A thumb-operated latch holds the dust and water container in the rear of a robot vacuum, and the owner also draws the container out by it, with up to 20 N. Heights run down from the underside of the container's roof and depths from the face of a fixed catch, whose lower edge is 2.4 mm above that underside: the roof, 2 mm thick, has a window 12.6 mm wide, 0.35 to 4.15 mm ahead of the catch; two 4 mm springs, 34 mm apart and 0.9 mm ahead, push up from 19.3 mm down with 2.4 N together; a lower stop is at 15.1 mm. The rear wall's opening is 26.4 mm wide and 17.5 mm high, its skin about 6.3 mm behind the catch; guide walls stand 41.8 mm apart, and an inner wall is 4.7 mm ahead. The need is 60,000 a year.

Acetal slides in its guides without grease and bears repeated snapping. The latch moves straight up and down, 2.7 mm between roof and lower stop. Its barb overlaps the catch by 2.2 mm, so a full press frees it with 0.5 mm to spare. The barb is 12 mm wide, upright toward the catch and sloped in front, so pushing the container home presses the latch down by itself.

The thumb goes into a scoop, 24.4 mm wide and open at the rear and top. A lip 1.2 mm thick stands 1.5 mm above its floor for pulling: 20 N there bends it with about 7 MPa.

Wings, 41 mm across, guide the latch and stop it under the roof. Each has a 4.6 mm pocket, 10.4 mm deep, which keeps its spring upright. A skirt below the scoop hides the gap that the stroke needs. The part is moulded, gated on one wing.

CAD program (CadQuery, mm):

```python
"""Latch. A thumb in its scoop presses it down, so that its barb leaves the catch in the shell, and draws the container out by the scoop's lip.
Drawn in the robot's place: x forward and y to its left from its middle, z up from the ground. The catch's face is at x = -156.7, the underside of the container's roof at z = 69.5; the latch is drawn 0.1 below that roof."""

import cadquery as cq

DRAFT = 1.0
RIB_DRAFT = 0.6
SIDES = (1, -1)  # left, right
CROWN = 80.5
BIN_TOP = 71.5
LATCH_W = 24.4
LATCH_Z = (52, 57, 69.4)
LATCH_X = -156.2
LATCH_R = 3
LATCH_SPRINGS = [(-155.8, s * 17) for s in SIDES]
LATCH_WING = 20.5


def latch_face(more=0):
    """In (y, z), with its round lower corners."""
    half, low = LATCH_W / 2 + more, LATCH_Z[1] - more
    points = [(-half, low), (half, low), (half + 0.25, CROWN), (-half - 0.25, CROWN), (-half, low)]
    return cq.Sketch().polygon(points).vertices("<Y").fillet(LATCH_R + more).reset()


(low, high), waist = LATCH_Z[1:], LATCH_Z[1] + LATCH_R
front, back, face = LATCH_X + 3.8, LATCH_X - 3.1, LATCH_X - 6


def drafted(plan, x):
    """Extrudes a plan centred on x up and down from the waist; the walls lean in both ways."""
    middle = cq.Workplane("XY", origin=(x, 0, waist))
    upper = middle.placeSketch(plan).extrude(high - waist, taper=RIB_DRAFT)
    lower = middle.placeSketch(plan).extrude(low - waist, taper=RIB_DRAFT)
    return upper.union(lower)


scoop = drafted(cq.Sketch().rect(back + 1 - face, LATCH_W), (face + back + 1) / 2).intersect(
    cq.Workplane("YZ", origin=(face - 1, 0, 0)).placeSketch(latch_face()).extrude(front - face + 1)
)

hollow = (
    cq.Workplane("XY", origin=((face + 1.1 + LATCH_X) / 2, 0, high))
    .rect(LATCH_X - face - 1.1, 2 * LATCH_W)
    .extrude(low - high, taper=RIB_DRAFT)
    .intersect(cq.Workplane("YZ", origin=(face, 0, 0)).placeSketch(latch_face(-1.5)).extrude(front - face))
)

wings = cq.Sketch().rect(front - back, 2 * LATCH_WING).vertices().fillet(0.8).reset()
mouth = (
    cq.Workplane("YZ", origin=(face - 1, 0, waist - low - 1.5))
    .placeSketch(latch_face(-1.5))
    .extrude(2.3)
)
barb = (
    cq.Workplane("XZ")
    .polyline([
        (LATCH_X, high - 1),
        (LATCH_X + 3.5, high - 1),
        (LATCH_X + 3.45, BIN_TOP + 0.3),
        (LATCH_X + 0.7, BIN_TOP + 2.5),
        (LATCH_X + 0.06, BIN_TOP + 2.5),
    ])
    .close()
    .extrude(6.2, both=True)
)
barb_sides = (
    cq.Workplane("XY", origin=(-155, 0, high))
    .pushPoints([(0, s * 7.5) for s in SIDES])
    .rect(30, 3)
    .extrude(BIN_TOP + 3 - high, taper=-DRAFT)
)
springs = (
    cq.Workplane("XY", origin=(0, 0, low))
    .pushPoints(LATCH_SPRINGS)
    .circle(4.6 / 2)
    .extrude(high - 2 - low, taper=RIB_DRAFT)
)
# hides the gap beneath
skirt = (
    cq.Workplane("XY", origin=(back - 0.05, 0, low))
    .rect(1.1, LATCH_W - 2 * LATCH_R)
    .extrude(-4, taper=RIB_DRAFT)
)

latch = (
    scoop.union(drafted(wings, (back + front) / 2))
    .cut(hollow)
    .cut(mouth)
    .union(barb)
    .cut(barb_sides)
    .cut(springs)
    .union(skirt)
)

result = latch
```
